Needed 3,000 times a year: a seal that closes the 34 mm wide slot along a linear axis's 628 mm profile to IP40, held down by magnets 3.5 mm wide centred 20.2 mm either side of the middle. The carriage travels along it for 5,000 km, lifting it 8.1 mm over ramps of 33 mm radius and pressing it back under shoes of 12 mm radius. With the profile's drive end and the seal's underside as datum, it fastens there to an upright wall 3.5 mm beyond the end, by two M3 screws 33 mm apart and 5.6 mm up; at the other end it enters a slot 45 mm wide and 8.3 mm deep, behind which a window 16 mm wide, open to 12 mm from the profile, lets pliers pull it taut. A steel bar 42 mm long and 8 mm wide clamps it at each end: first on the wall under the heads of the two M3 screws, and, once it is taut, in the slot under two set screws.

Bending life sets the thickness. At 0.1 mm, the ramps cause 190,000 × 0.1 / (2 × 33) = 290 MPa; at 0.2 mm it would be twice that. Under the shoes the strip does not wrap the full 12 mm radius. I estimate 400 MPa there, still to be tested.

Hard-rolled 301 is springy, resists rust and is magnetic enough for the magnets to hold. The width of 42 mm laps each lip of the slot by 4 mm and covers most of each magnet.

The blank is cut flat and bent once. The drive end turns up 9.6 mm, with two 3.4 mm holes for the screws. The far end goes 6.5 mm into its slot at full width, then narrows to a tab 10 mm wide that ends 11 mm past the profile, inside the window. The wave over the ramps is elastic and travels with the carriage.

The model, in CadQuery:

```python
"""Cover strip. As it lies in the axis: bent up at the drive end, and sprung over the deflectors wherever the carriage stands."""

import math
import cadquery as cq

STROKE = 500
DEAD_LENGTH = 128
LENGTH = STROKE + DEAD_LENGTH
CARRIAGE_X = 220
CLEAR = {3: 3.4, 4: 4.5}
HEIGHT = 65
JOINT_Z = HEIGHT + 0.5
FLOOR_L = 52
FLOOR_T = 7
STRIP_W = 42
STRIP_T = 0.1  # bends to an estimated 400 MPa under the shoes, two thirds of its fatigue limit; still to be tested
STRIP_Z = HEIGHT - STRIP_T
CREST_H, RAMP_R, RAMP_ANGLE = FLOOR_T + 0.5, 33, 27
BAR_W = 8
BAR_PITCH = 33
HOOK_R = 0.6
HOOK_SCREW_Z = 70.5
HOOK_L = HOOK_SCREW_Z + BAR_W / 2 - STRIP_Z
HOOK_SCREWS = [(side * BAR_PITCH / 2, HOOK_SCREW_Z) for side in (-1, 1)]
HOOK_POCKET_DEEP = 3.5
STRIP_TAIL, TAB_W, TAB_END = 6.5, 10, 11


def strip_ramp():
    """Length of the straight between a ramp's two arcs, and the ramp's run along X."""
    angle, radii = math.radians(RAMP_ANGLE), 2 * RAMP_R + STRIP_T
    straight = (JOINT_Z + CREST_H - STRIP_Z - radii * (1 - math.cos(angle))) / math.sin(angle)
    return straight, radii * math.sin(angle) + straight * math.cos(angle)


def strip_plan(start, shoulder):
    """The strip's outline from its start to the shoulders at its far end, and the tab beyond them."""
    side, tip = STRIP_W / 2, shoulder + TAB_END - STRIP_TAIL
    half = [(start, -side), (shoulder, -side), (shoulder, -TAB_W / 2), (tip, -TAB_W / 2)]
    return (
        cq.Workplane("XY")
        .workplane(offset=-1)
        .polyline(half + [(x, -y) for x, y in reversed(half)])
        .close()
        .extrude(2 * HOOK_L)
        .edges("|Z")
        .filter(lambda e: abs(e.Center().x - shoulder) < 1e-3 and abs(e.Center().y) < TAB_W)
        .fillet(1)
        .edges("|Z")
        .filter(lambda e: abs(e.Center().x - shoulder) < 1e-3 and abs(e.Center().y) > side - 1e-3)
        .fillet(2)
        .edges("|Z and >X")
        .fillet(2)
    )


def strip_edge(up):
    """The points from hook to tail where the strip's straights and arcs meet, by turns, at a height in its thickness."""
    angle, hollow = math.radians(RAMP_ANGLE), RAMP_R + STRIP_T - up
    x, z = foot + hollow * math.sin(angle), up + hollow * (1 - math.cos(angle))
    ramp = [
        (foot, up),
        (x, z),
        (x + straight * math.cos(angle), z + straight * math.sin(angle)),
        (foot + run, up + JOINT_Z + CREST_H - STRIP_Z),
    ]
    hook = [
        (up - HOOK_POCKET_DEEP, HOOK_L),
        (up - HOOK_POCKET_DEEP, HOOK_R + STRIP_T),
        (HOOK_R + STRIP_T - HOOK_POCKET_DEEP, up),
    ]
    return hook + ramp + [(2 * CARRIAGE_X - x, z) for x, z in reversed(ramp)] + [(end, up)]


straight, run = strip_ramp()
foot, end = CARRIAGE_X - FLOOR_L / 2 - run, LENGTH + TAB_END
plan = strip_plan(-HOOK_POCKET_DEEP - 1, LENGTH + STRIP_TAIL)

underside, top = strip_edge(0), strip_edge(STRIP_T)
profile = cq.Workplane("XZ", origin=(0, STRIP_W / 2, 0)).moveTo(*underside[0])
for i, point in enumerate(underside[1:] + top[::-1]):
    if i % 2 == 0:
        profile = profile.lineTo(*point)
    else:
        profile = profile.tangentArcPoint(point, relative=False)
strip = profile.close().extrude(STRIP_W).intersect(plan)

screw_holes = (
    cq.Workplane("YZ")
    .pushPoints([(y, z - STRIP_Z) for y, z in HOOK_SCREWS])
    .circle(CLEAR[3] / 2)
    .extrude(-2 * HOOK_POCKET_DEEP)
)
result = strip.cut(screw_holes)
```
